Each of the two hollow front legs of a 500 g drone needs a soft end that grips smooth floors, softens landings and keeps dirt out; that makes 100,000 a year. With distances taken outward from the motor's axis, the leg's bottom edge spans 6.05 to 13.3 mm and is 12.3 mm wide. Its opening spans 7.25 to 11.45 mm and is 9.3 mm wide, and widens upward by 1° on each side. The lowest 7 mm inside are free; an antenna starts above. The sole must lie 2 mm below the leg's edge to stand level with the other feet. In the worst case one leg takes half the weight, about 2.5 N, plus the bump of landing, and it must stay on when dragged through grass.

Grip and cushioning call for an elastomer, and a moulded TPE foot can hold itself in the leg without glue or a screw.

The sole is 6.8 x 12 mm and 2 mm high, nearly flush with the leg's outline so that grass finds little to catch, with its lower edge drawn in. Above it a plug 3.2 mm high enters the leg, well short of the antenna. The plug measures 4.5 x 9.6 mm, 0.15 mm larger than the opening on each side. That squeeze holds it, and as the leg widens upward, its walls don't push the plug back out. Its last 0.8 mm tapers to less than the opening, which makes it easy to start by hand.

A pocket in the plug leaves a wall of about 1.6 mm, so it can give inward as it is pushed home.

CAD program (build123d, mm):

```python
"""Leg foot."""

import math
from build123d import *

DRAFT = 1.0
LEG_ROOM = [(6.5, -5.4, 1.5), (12.2, -5.4, 2.4), (12.2, 5.4, 2.4), (6.5, 5.4, 1.5)]
LEG_L = 43
LEG_FOOT_H = 2
LEG_FOOT_GRIP = 0.15
CUT = Mode.SUBTRACT


def tan(degrees):
    return math.tan(math.radians(degrees))


def oblong(x0, x1, y0, y1, *radius):
    return [(x0, y0, *radius), (x1, y0, *radius), (x1, y1, *radius), (x0, y1, *radius)]


def outline(corners, z=0.0, inset=0.0):
    """The outline at height z, moved inward by inset, with its corners rounded."""
    points, ends, edges = [Vector(c[0], c[1], z) for c in corners], [], []
    for i, corner in enumerate(corners):
        a, b = (points[i] - points[i - 1]).normalized(), (points[(i + 1) % len(points)] - points[i]).normalized()
        left_a, left_b, turn = Vector(-a.Y, a.X), Vector(-b.Y, b.X), math.atan2(a.cross(b).Z, a.dot(b))
        tip, hand = points[i] + (left_a + left_b) * (inset / (1 + a.dot(b))), math.copysign(1, turn)
        if len(corner) < 3:
            ends.append((tip,))
            continue
        radius = max(corner[2] - hand * inset, 0.3)
        run = radius * math.tan(abs(turn) / 2)
        centre = tip - a * run + left_a * (hand * radius)
        ends.append((tip - a * run, centre + (tip - centre).normalized() * radius, tip + b * run))
    for here, there in zip(ends, ends[1:] + ends[:1]):
        edges += [Edge.make_three_point_arc(*here)] if len(here) == 3 else []
        edges.append(Edge.make_line(here[-1], there[0]))
    return Wire(edges)


def tower(corners, *levels):
    """A solid through the outline at several (z, inset)."""
    return Solid.make_loft([outline(corners, *level) for level in sorted(levels)], ruled=True)


def drafted(corners, z0, z1, inset=0.0, draft=DRAFT):
    """An extrusion from z0 that narrows toward z1; with a negative draft it widens."""
    return tower(corners, (z0, inset), (z1, inset + abs(z1 - z0) * tan(draft)))


inset = LEG_L * tan(DRAFT)
with BuildPart() as foot:
    add(tower(oblong(6.1, 12.9, -6, 6, 2.6), (0, 0), (0.6 - LEG_FOOT_H, 0.1), (-LEG_FOOT_H, 0.6)))
    add(tower(LEG_ROOM, (0, inset - LEG_FOOT_GRIP), (2.4, inset - LEG_FOOT_GRIP), (3.2, inset + 0.4)))  # plug, which the leg's taper locks
    add(drafted(LEG_ROOM, 3.2, 0, inset + 1.4), mode=CUT)

result = foot.part
```
